Design the driven gear that turns a robot's head from side to side, 80° each way. It sits round the hub of a spindle, under an aluminium yoke.

Datum: the spindle's flange face, z up, on the axis. The hub is 28.96 mm across and 8 mm high. The yoke is screwed down on the hub's end, and that clamp must stay metal on metal. A 3 mm dowel in the yoke reaches down 6 mm at 18 mm from the axis and takes the torque.

The pinion is brass: 28 teeth, module 0.8, 20° pressure angle, 33.6 mm from the axis, meshing from z 0 to 5. The ratio is 2:1 with 0.2 mm of backlash. Torque at the wheel is 0.33 N·m in steady use and 1.4 N·m if the head is blocked. People stand close by, so it should run quietly. Greased, indoors; 100 a year.

Ratio and centre distance fix 56 teeth. Material, thickness and the way it is held are open.

A blocked head gives 1.4 N·m / 22.4 mm = 63 N at the teeth. Over 5 mm of mesh, with a form factor of 0.41, that bends a tooth at 63 / (5 × 0.8 × 0.41) = 38 MPa. Acetal bears that for a short time, and steady use is only about 9 MPa. It also runs more quietly on brass than metal would.

Plastic creeps under a clamp, so the wheel isn't clamped. It is 7.9 mm high in an 8 mm space and lies loose by 0.1 mm. The 29 mm bore centres it on the hub, with a 0.5 mm chamfer at the lower end to clear the hub's root.

The dowel takes 1.4 / 0.018 = 78 N over 3 × 6 mm, about 4 MPa. Its hole is reamed to 3.02 mm and leaves about 2 mm of material on either side, to bore and tooth roots. The blank is turned and bored in one grip, so the hobbed teeth run true.

The part in CadQuery (millimetres):

```python
"""Pan wheel."""

import math
import cadquery as cq

LEAD_IN = 0.5
DOWEL = (3, 10)
SNUG = 0.02
MODULE = 0.8
WHEEL_TEETH = 56
BACKLASH = 0.1
PRESSURE_ANGLE = 20
GEAR_PLAY = 0.1
HUB_D = 29
HUB_H = 8
WHEEL_DOWEL = (0, 18)
WHEEL_H = HUB_H - GEAR_PLAY


def polar(r, angle):
    return r * math.cos(math.radians(angle)), r * math.sin(math.radians(angle))


def gear_outline(teeth):
    """An involute spur gear with a tooth on +x."""
    pitch_r = MODULE * teeth / 2
    base_r, root_r, tip_r = pitch_r * math.cos(math.radians(PRESSURE_ANGLE)), pitch_r - 1.25 * MODULE, pitch_r + MODULE
    low_r, step = pitch_r - MODULE * 0.85, 360 / teeth

    def involute(r):
        a = math.acos(min(base_r / r, 1))
        return math.degrees(math.tan(a) - a)

    def half(r):
        return 90 / teeth - math.degrees(BACKLASH / 2 / pitch_r) + involute(pitch_r) - involute(r)

    def flank(side, centre):
        return [polar(r, centre + side * half(r)) for r in (low_r, pitch_r, tip_r)]

    outline = cq.Workplane("XY").moveTo(*flank(-1, 0)[0])
    for k in range(teeth):
        mid = step * k
        _, rise, tip = flank(-1, mid)
        low_end, fall, tip_end = flank(1, mid)
        outline = (
            outline.threePointArc(rise, tip)
            .lineTo(*tip_end)
            .threePointArc(fall, low_end)
            .threePointArc(polar(root_r, mid + step / 2), flank(-1, mid + step)[0])
        )
    return outline.close()


wheel = (
    gear_outline(WHEEL_TEETH)
    .extrude(WHEEL_H)
    .faces(">Z")
    .workplane(origin=(0, 0, 0))
    .hole(HUB_D)
    .edges(cq.selectors.NearestToPointSelector((0, 0, 0)))
    .chamfer(LEAD_IN)
    .faces(">Z")
    .workplane(origin=(0, 0, 0))
    .pushPoints([WHEEL_DOWEL])
    .hole(DOWEL[0] + SNUG)
)

result = wheel
```
